A satellite receiver and a radio antenna must lie dry under a boat's foredeck, yet be drawn back into the equipment room for repair. Design the passage they slide in.

Measure forward from its open end, which stands in the room. The room's wall is 16 mm ahead, with a 25.4 mm hole. The antennas ride on a round carrier, 21.2 mm in diameter, that reaches 490 mm. A 25 mm stop flange on the carrier rests against the open end. On top, a key 3.5 mm wide enters by 3 mm and keeps the carrier upright. A 2.9 mm tapping screw, driven from above at 10 mm, holds it.

The far end is shut by a bonded plug with a 21.7 mm spigot, 6 mm long. Buoyancy foam is poured round the outside and must not get in. Radio signals must pass through. One per boat, 50 a year.

Radio has to pass, so metal is out. Stock PVC tube is smooth, takes adhesive and needs hardly any work.

The 25 mm size passes the wall's hole with 0.2 mm all round for the bond. Its 1.5 mm wall leaves a 22 mm bore, so the carrier slides with 0.4 mm a side and the plug's spigot sits with 0.15 mm for adhesive. The outside also matches the carrier's stop flange.

Length follows from what goes inside: 490 mm of carrier and 6 mm of spigot make 496. I saw it at 500, so the carrier stops on its flange and never on the plug.

Two cuts are milled at the open end, through the upper wall only. A slot 4 mm wide and 5 mm deep takes the key, and a 3.2 mm hole clears the screw. Both lie within the 16 mm that stands in the dry room, so neither opens a path to the foam.

CAD program (build123d, mm):

```python
"""Antenna conduit. A tube from the equipment room to the foredeck, where a bonded plug shuts it; z runs forward from the open end in the room, and y up."""

from build123d import *

CONDUIT_D = 25
CONDUIT_WALL = 1.5
ANTENNA_RUN = (-732, -232)
SLED_SCREW_Y = -10
KEY_SLOT = (4, 5)
CLEAR = {2.2: 2.4, 2.5: 2.7, 2.9: 3.2, 3: 3.4, 4: 4.5, 5: 5.5}
ON_BASE = (Align.CENTER, Align.CENTER, Align.MIN)


def bore(places, d, z0, z1):
    """Round holes along Z in the part being built."""
    with Locations(*[(x, y, (z0 + z1) / 2) for x, y in places]):
        Cylinder(d / 2, abs(z1 - z0), mode=Mode.SUBTRACT)


def tube(d, wall, length):
    with BuildPart() as pipe:
        Cylinder(d / 2, length, align=ON_BASE)
        bore([(0, 0)], d - 2 * wall, 0, length)
    return pipe.part


with BuildPart() as pipe:
    add(tube(CONDUIT_D, CONDUIT_WALL, ANTENNA_RUN[1] - ANTENNA_RUN[0]))
    with BuildSketch(Plane.XZ):
        SlotOverall(2 * KEY_SLOT[1], KEY_SLOT[0], rotation=90)
        with Locations((0, -SLED_SCREW_Y)):
            Circle(CLEAR[2.9] / 2)
    extrude(amount=-CONDUIT_D, mode=Mode.SUBTRACT)

result = pipe.part
```
